- Where it sits: in a vertical inside corner of a rover's hull, tying side wall to end wall. The removable top also comes to rest on it.
- Datum: the corner line, at the height where the underside of the top's 10 mm wide side rail must stop.
- Side wall, 3 mm: countersunk M3 holes 18 mm from the end wall's inner face, 17 and 48 mm below the datum.
- End wall, 2 mm: 3.4 mm holes 5 mm from the side wall's inner face, 10 and 40 mm below the datum.
- A motor mount comes within 19 mm of the end wall, from 74 mm below the datum downward.
- Load: the top weighs up to 6 kg and may be set down on one corner first, 60 N.
- Needed: 12 a year, for left and right, front and rear.

One block can do both jobs if its upper end is the seat. It is 10 mm thick, the width of the rail that lands on it, and 25 mm long, so the side wall's screws at 18 mm have metal all round. At 60 mm high it covers all four screws and ends 14 mm above the motor mount.

It is sawn from 6061 bar, then drilled and tapped. The side wall's holes go right through the 10 mm. The end wall's are blind, with 7.5 mm of thread, of which an M3 x 8 screw uses 6 mm. They lie at mid-thickness. With through holes one way and centred holes the other, the block can be turned round, and the same piece fits all four corners.

The 60 N of a top set down askew goes into the side wall through two M3 screws at 30 N each, which is little for them.

CAD program (CadQuery, mm):

```python
"""Corner block. z = 0 is its lower end, 60 below the brief's datum; x = 0 is the end wall's inner face, y = 0 mid-thickness.

BLOCK_Z, BLOCK_SIDE_Z and BLOCK_END_Z are heights above the ground, where the datum lies at 160.
"""

import math
import cadquery as cq

M3 = 3
PITCH = {2: 0.4, 2.5: 0.45, 3: 0.5, 4: 0.7, 6: 1}
THREAD_L = 7.5
HALF_L = 205
THIN = 2
IN_L = HALF_L - THIN
BAR = 10
WALL_SCREW_PITCH = 74
WALL_SCREWS_X = [WALL_SCREW_PITCH * (k - 2.5) for k in range(6)]
BLOCK_W, BLOCK_Z, BLOCK_H = 25, 100, 60  # corner blocks
BLOCK_SIDE_Z, BLOCK_END_Z = (143, 112), (150, 120)


def blind(d, depth, drill_d, drill_depth):
    """A hole along -x from the origin that is drilled deeper than it is finished, with the drill's point."""
    tip = drill_d / 2 / math.tan(math.radians(59))
    return (
        cq.Workplane("XZ")
        .polyline([
            (0, 0),
            (0, d / 2),
            (-depth, d / 2),
            (-depth, drill_d / 2),
            (-drill_depth, drill_d / 2),
            (-drill_depth - tip, 0),
        ])
        .close()
        .revolve(360, (0, 0), (1, 0))
    )


def tapped(d, depth):
    return blind(d, depth, d - PITCH[d], depth + 3 * PITCH[d])


block = (
    cq.Workplane("XY", origin=(-BLOCK_W, 0, 0))
    .box(BLOCK_W, BAR, BLOCK_H, centered=(False, True, False))
    .copyWorkplane(cq.Workplane("XZ", origin=(0, -BAR / 2, 0)))
    .pushPoints([(WALL_SCREWS_X[-1] - IN_L, z - BLOCK_Z) for z in BLOCK_SIDE_Z])
    .hole(M3)
)
for z in BLOCK_END_Z:
    block = block.cut(tapped(M3, THREAD_L).translate((0, 0, z - BLOCK_Z)))

result = block
```
